Design the front end of a hydraulic vane pump, 3,000 a year, which bolts to the machine, carries the drive shaft and leads out oil at 160 bar, safety factor 1.5. Measured back from the mounting face of its SAE J744 B flange (101.6 mm pilot, 14.2 mm holes 146 mm apart), a 52×15 mm ball bearing with DIN 472 ring ends at 13 mm, a 40×7 mm lip seal at 23 mm, and the SAE J1926 outlet, 1 1/16-12, is centred at 26.9 mm, facing out 66.5 mm from the axis. At 62 mm a 98 mm square ring closes it, with an 82×2 mm O-ring and four M12 screws 18 mm deep on a 73 mm square; inside float an 80×12 mm pressure plate, whose 32 mm neck with O-ring and back-up ring reaches 24 mm, and its 40 mm spring, seated at 33 mm.

Flange, outlet boss and an inner oil passage all come with a sand casting in GJL-300 grey iron; cut from solid, most of the block would become chips. Oil can act out to the 85.8 mm wall of the rear O-ring's groove: π/4 × 85.8² × 16 MPa = 93 kN. The four M12 holes that hold this have 21 mm of thread, 3 mm more than the screws reach.

The pressure room narrows from 64 to 50 mm toward the spring's seat and ends in a 5 mm radius, because a sharp corner would raise the stress in brittle iron. The outlet is centred ahead of this room, so a cored oval passage, 22 × 14 mm, joins the two.

The seats for bearing and lip seal are turned from the front, each with a lead-in. The ears are 13.5 mm thick, spot faced to 12 mm under the bolt heads. The block's sides widen by 3.5° toward the flange, so the pattern draws from the sand.

The part in build123d (millimetres):

```python
"""Front body."""

import math
from types import SimpleNamespace
from build123d import *

DRAFT = 1.5
LEAN = math.tan(math.radians(DRAFT))
CAST_FILLET = 3
PILOT_D, PILOT_H, PILOT_CHAMFER = 101.58, 9.4, 0.8
EAR_HOLE_D, EAR_PITCH = 14.25, 146
EAR_SEAT_D, EAR_T = 25, 12  # spot faces for the bolt heads
FLANGE_R, FLANGE_T = 60.5, 13.5
EAR_X, EAR_Y, EAR_R = 86.5, 21.5, 7
BODY_TAPER, BODY_NOSE = 3.5, 7
FRONT = SimpleNamespace(
    width=18, side=98, bolt_pitch=73, bolt=12, pitch=1.75, tap_drill=10.2, bolt_length=100, turn=0,
    major=31.5, minor=28, ramp_r=19.5, rotor_d=55, teeth=26, vane_h=10, root_r=19, root_d=3.5, feed_r=17.5,
    inlet_r=31.5, inlet_w=13, outlet_r=28, outlet_w=6, hole_r=35.5, oil_holes=(3, 4, 4.5, 4, 3),
    pin_d=5, pin_length=30, plate_d=80, bore=23, spring_d=40, wire=3.5, coils=2, spring_length=17, spring_free=23)
REAR = SimpleNamespace(
    width=26, side=81, bolt_pitch=60, bolt=10, pitch=1.5, tap_drill=8.5, bolt_length=75, turn=45,
    major=24.5, minor=22, ramp_r=15.5, rotor_d=43, teeth=20, vane_h=7.5, root_r=15, root_d=3, feed_r=14,
    inlet_r=25, inlet_w=11, outlet_r=22, outlet_w=5, hole_r=28.5, oil_holes=(2.5, 3, 3.5, 3, 2.5),
    pin_d=4, pin_length=35, plate_d=65, bore=19, spring_d=24, wire=3, coils=4, spring_length=24, spring_free=29)
PLATE_T = 12
NECK_D = 32
LEAD_IN, LEAD_ANGLE = 0.6, 30  # at the mouths of bores
LEAD_H = LEAD_IN / math.tan(math.radians(LEAD_ANGLE))
PIN_PLAY = 0.1
PIN_SLIP = 0.03
PIN_FIT = 0.01
FRONT.in_plate, FRONT.in_housing = -PIN_FIT, PIN_SLIP  # the dowels stand in the piece that their section is built on
REAR.in_plate, REAR.in_housing = PIN_PLAY, -PIN_FIT
GLAND_W = 2.9
GLAND_H = 1.5
BODY_L, HOUSING_L = 62, 64
HOUSING_Z = -BODY_L - FRONT.width
REAR_RING_Z = HOUSING_Z - HOUSING_L
COVER_Z = REAR_RING_Z - REAR.width
FRONT.z, REAR.z = HOUSING_Z, COVER_Z
FRONT.thread, REAR.thread = 21, 17.5  # tapped depths
FRONT_PORT = SimpleNamespace(d=26.99, pitch=25.4 / 12, cone=29.2, thread=23.5, drill=25, depth=29, z=-26.9, face=66.5, spot=0)
SEAL_CONE, SPOT_D, DRILL_POINT = 15, 35, 140
FRONT_BOSS = (68, 46, 36, 6)  # length, width, width at the ends, corner
BEARING_D = 52
BEARING_W = 15
BEARING_Z = 2
BEARING_BACK = BEARING_Z - BEARING_W
CLIP_GROOVE_D = 55
CLIP_GROOVE_W = 2.15
SEAL_D = 40
SEAL_Z = -23
SEAL_SEAT, SEAL_LEAD, RELIEF_D = 7.5, (0.35, 1.3), 45
NECK_GROOVE_Z = -31.5
NECK_GROOVE_W = 4
ROOM_D, ROOM_FLOOR_D, ROOM_R, LEDGE_R = 64, 50, 5, 2  # the front pressure room and its corners
PASSAGE, PASSAGE_Y, PASSAGE_Z = (22, 14, 21), 22, -38  # cored, from that room to the outlet
SPRING_Z = -BODY_L + PLATE_T + FRONT.spring_length
UP = (Align.CENTER, Align.CENTER, Align.MIN)
DOWN = (Align.CENTER, Align.CENTER, Align.MAX)


def turned(*points):
    """Revolves a half section of (radius, z); a third number rounds that corner."""
    with BuildPart() as part:
        with BuildSketch(Plane.XZ) as half:
            Polygon(*(p[:2] for p in points), align=None)
            for *corner, r in (p for p in points if len(p) == 3):
                fillet(half.vertices().sort_by_distance(corner)[0], r)
        revolve(axis=Axis.Z)
    return part.part


def square(s, grow=0):
    """A section's outline; its corners are centred on the bolts."""
    return RectangleRounded(s.side + 2 * grow, s.side + 2 * grow, (s.side - s.bolt_pitch) / 2 + grow)


def bolts(s):
    return GridLocations(s.bolt_pitch, s.bolt_pitch, 2, 2)


def barrel(length, width, end, corner, parting=0, lean=LEAN):
    """Outline of a port boss: bulged sides, and ends that lean in from the parting."""
    x = length / 2
    low, high = (x - lean * (end / 2 + parting), -end / 2), (x - lean * (end / 2 - parting), end / 2)
    with BuildSketch() as outline:
        with BuildLine():
            Polyline(low, (x, parting), high)
            mirror(about=Plane.YZ)
            ThreePointArc(high, (0, width / 2), (-high[0], high[1]))
            ThreePointArc(low, (0, -width / 2), (-low[0], low[1]))
        make_face()
        fillet([v for v in outline.vertices() if abs(abs(v.Y) - end / 2) < 0.01], corner)
    return outline.sketch


def port_plane(y, z):
    """Looks out of a port; its own y runs along -Z."""
    return Plane((0, y, z), x_dir=(1, 0, 0), z_dir=(0, 1, 0))


def drilled(d, depth, thread_d=0, thread=0):
    """A blind hole down from z = 0, with its drill point and its thread at the major diameter."""
    mouth = [(thread_d / 2, 0), (thread_d / 2, -thread), (d / 2, -thread)] if thread else [(d / 2, 0)]
    with BuildPart() as hole:
        with BuildSketch(Plane.XZ):
            Polygon((0, 0), *mouth, (d / 2, -depth), (0, -depth - d / 2 / math.tan(math.radians(DRILL_POINT / 2))), align=None)
        revolve(axis=Axis.Z)
    return hole.part


def tapped(s):
    return drilled(s.tap_drill, s.thread + 2 * s.pitch, s.bolt, s.thread)


def cone_depth(port):
    return (port.cone - port.d) / 2 / math.tan(math.radians(SEAL_CONE))


def outlet(port):
    with BuildPart() as hole:
        add(drilled(port.drill, port.depth, port.d, port.thread + port.spot))
        with Locations((0, 0, -port.spot)):
            Cone(port.d / 2, port.cone / 2, cone_depth(port), align=DOWN)
        if port.spot:
            Cylinder(SPOT_D / 2, port.spot, align=DOWN)
    return hole.part


def blended(first, second):
    """Two cast forms with a fillet where they meet."""
    with BuildPart() as both:
        add(first)
        add(second)
        fillet(both.edges(Select.NEW), CAST_FILLET)
    return both.part


def boss(outline, y, z, foot):
    with BuildPart() as part:
        with BuildSketch(port_plane(y, z)):
            add(outline)
        extrude(amount=foot - y)
    return part.part


def body_outside():
    """The casting parts at the flange's back: the boss blends into the flange ahead of it, and into the block behind."""
    parting = Plane.XY.offset(-FLANGE_T)
    peak = FLANGE_R / math.sin(math.atan2(EAR_Y, EAR_X) + math.acos(FLANGE_R / math.hypot(EAR_X, EAR_Y)))
    outlet_boss = boss(barrel(*FRONT_BOSS, FRONT_PORT.z + FLANGE_T), FRONT_PORT.face, FRONT_PORT.z, FRONT.plate_d / 2)
    with BuildPart() as flange:
        with BuildSketch(parting) as rim:
            Polygon((EAR_X, -EAR_Y), (EAR_X, EAR_Y), (0, peak), (-EAR_X, EAR_Y), (-EAR_X, -EAR_Y), (0, -peak), align=None)
            fillet(rim.vertices().filter_by(lambda v: abs(v.X) < 1), FLANGE_R)
            fillet(rim.vertices().filter_by(lambda v: abs(v.X) > EAR_X - 1), EAR_R)
        extrude(rim.sketch, FLANGE_T, taper=DRAFT)
        extrude(rim.sketch, FLANGE_T - BODY_L, taper=DRAFT)
    with BuildPart() as block:
        with BuildSketch(Plane.XY.offset(-BODY_L)):
            square(FRONT)
        extrude(amount=BODY_L + PILOT_H, taper=-BODY_TAPER)
    with BuildPart() as body:
        add(blended(block.part, Pos(0, 0, -FLANGE_T) * Cylinder(EAR_X, FLANGE_T, align=UP, mode=Mode.PRIVATE)))
        add(flange.part, mode=Mode.INTERSECT)
        add(blended(block.part, outlet_boss))
        split(bisect_by=parting, keep=Keep.BOTTOM)
        with BuildPart() as nose:
            with BuildSketch(parting):
                square(FRONT, math.tan(math.radians(BODY_TAPER)) * (BODY_L - FLANGE_T))
            extrude(amount=FLANGE_T - 2, taper=BODY_TAPER)
            fillet(nose.edges().group_by(Axis.Z)[-1], BODY_NOSE)
            add(blended(flange.part, outlet_boss))
            split(bisect_by=parting)
    return body.part


def front_bore():
    """(radius, z) of the body's bore from the pilot inward: bearing seat and seal seat, each with a lead-in."""
    bearing, relief, seal, mouth = BEARING_D / 2, RELIEF_D / 2, SEAL_D / 2, SEAL_Z + SEAL_SEAT
    return [(bearing + LEAD_IN, PILOT_H), (bearing, PILOT_H - LEAD_IN), (bearing, BEARING_BACK), (relief, BEARING_BACK),
            (relief, mouth), (seal + SEAL_LEAD[0], mouth), (seal, mouth - SEAL_LEAD[1]), (seal, SEAL_Z)]


def rear_bore():
    """(radius, z) from the joint face inward: O-ring gland, plate, pressure room with the spring's seat, neck"""
    plate, neck = FRONT.plate_d / 2, NECK_D / 2
    gland, ledge = GLAND_H - BODY_L, PLATE_T + LEDGE_R - BODY_L
    return [(plate + GLAND_W, -BODY_L), (plate + GLAND_W, gland), (plate + LEAD_IN, gland), (plate, gland + LEAD_H),
            (plate, ledge, LEDGE_R), (ROOM_D / 2, ledge), (ROOM_FLOOR_D / 2, SPRING_Z, ROOM_R),
            (neck + LEAD_IN / 2, SPRING_Z), (neck, SPRING_Z + LEAD_H / 2), (neck, SEAL_Z)]


def outlet_passage():
    """An oval that enters the pressure room across its corner, where a drilling would raise the stress."""
    width, depth, length = PASSAGE
    with BuildPart() as passage:
        with BuildSketch(port_plane(PASSAGE_Y, PASSAGE_Z)):
            SlotOverall(width, depth)
        extrude(amount=length)
        fillet(passage.faces().filter_by(Axis.Y).edges(), ROOM_R)
    return passage.part


with BuildPart() as body:
    add(body_outside())
    Cylinder(PILOT_D / 2, PILOT_H, align=UP)
    chamfer(body.edges().group_by(Axis.Z)[-1], PILOT_CHAMFER)
    add(turned((0, PILOT_H), *front_bore(), *rear_bore()[::-1], (0, -BODY_L)), mode=Mode.SUBTRACT)
    add(outlet_passage(), mode=Mode.SUBTRACT)
    for z, d, width in ((BEARING_Z, CLIP_GROOVE_D, CLIP_GROOVE_W), (NECK_GROOVE_Z, NECK_D + 2 * GLAND_H, NECK_GROOVE_W)):
        with Locations((0, 0, z)):
            Cylinder(d / 2, width, align=UP, mode=Mode.SUBTRACT)
    with Locations((0, 0, -EAR_T)), GridLocations(EAR_PITCH, 0, 2, 1):
        Hole(EAR_HOLE_D / 2)
        Cylinder(EAR_SEAT_D / 2, FLANGE_T, align=DOWN, mode=Mode.SUBTRACT)
    with Locations(Plane((0, 0, -BODY_L), z_dir=(0, 0, -1))), bolts(FRONT):
        add(tapped(FRONT), mode=Mode.SUBTRACT)
    with Locations(port_plane(FRONT_PORT.face, FRONT_PORT.z)):
        add(outlet(FRONT_PORT), mode=Mode.SUBTRACT)

result = body.part
```
